On a laboratory balance, each sliding glass door has a grip outside. This part holds that grip from inside the chamber, and is also what stops the open door.

- Glass: 3 mm thick, with a 5.5 mm hole.
- Grip: threaded 4 mm x 0.75, 9 mm deep from the glass's outer face.
- Stops, measured from the hole's axis: on the side doors a post 126 mm behind, which begins 2.5 mm in from the glass; on the top door a bar 130 mm behind, which begins 0.3 mm in. The doors must still travel at least 103 mm.
- A flask under the top door leaves 35 mm below the glass.
- Loads: a 10 N shove against the stop, and up to 30 N of pull from the grip as it is pushed.
- No metal may touch the glass. Wiped with 70% ethanol.
- Fitted by hand, without tools; 9,000 a year.

Stud and stop are one ABS moulding, which keeps metal off the glass and saves a screw.

The head is 9.5 mm across and 6 mm high. It overlaps the side door's post by 3.5 mm, and its radius of 4.75 mm leaves 126 - 4.75 = 121 mm of travel. It is round, so it meets the stop the same way wherever the thread comes tight, and fingers can turn it.

Under the head a neck about 5.1 mm thick centres the part in the hole and keeps the thread off the glass. The neck is 2.4 mm long, 0.6 mm less than the glass is thick, so the grip clamps the glass and not the neck.

The stud enters the grip by 8 mm of the 9 mm available. A tapered bore, 1.7 mm wide at the tip, runs up it and 3.5 mm into the head. It thins the plastic in the head from 6 mm to about 4 mm, but ABS tends to sink above about 3.5 mm. The mould must therefore be gated at the head, so that the head can be packed while it sets. Shallow sinks may still show there, but they do not weaken the hold or the stop. About 5 mm² of plastic remains at the thread's root, and 30 N puts 30 / 5 = 6 MPa there.

The part in FreeCAD (millimetres):

```python
"""Handle knob. The origin is on the hole's axis at the glass's inner face; +z points out to the grip."""

import FreeCAD as App
import Part
from FreeCAD import Vector

GLASS = 3
KNOB_D = 9.5
KNOB_THREAD = 4
KNOB_GRIP = 8


def turned(*profile):
    """A body of revolution about z from (r, z) corners."""
    points = [Vector(x, 0, z) for x, z in profile]
    face = Part.Face(Part.makePolygon(points + points[:1]))
    return face.revolve(Vector(0, 0, 0), Vector(0, 0, 1), 360)


r, stud, neck, tip = KNOB_D / 2, KNOB_THREAD / 2, GLASS - 0.6, GLASS + KNOB_GRIP

result = turned((0, -6), (r - 0.8, -6), (r - 0.15, -5.4), (r, 0), (2.55, 0), (2.5, neck), (stud, neck), (stud, tip - 0.3), (stud - 0.3, tip),
                (0.85, tip), (0.7, -3.5), (0, -3.5))
Part.show(result)
```
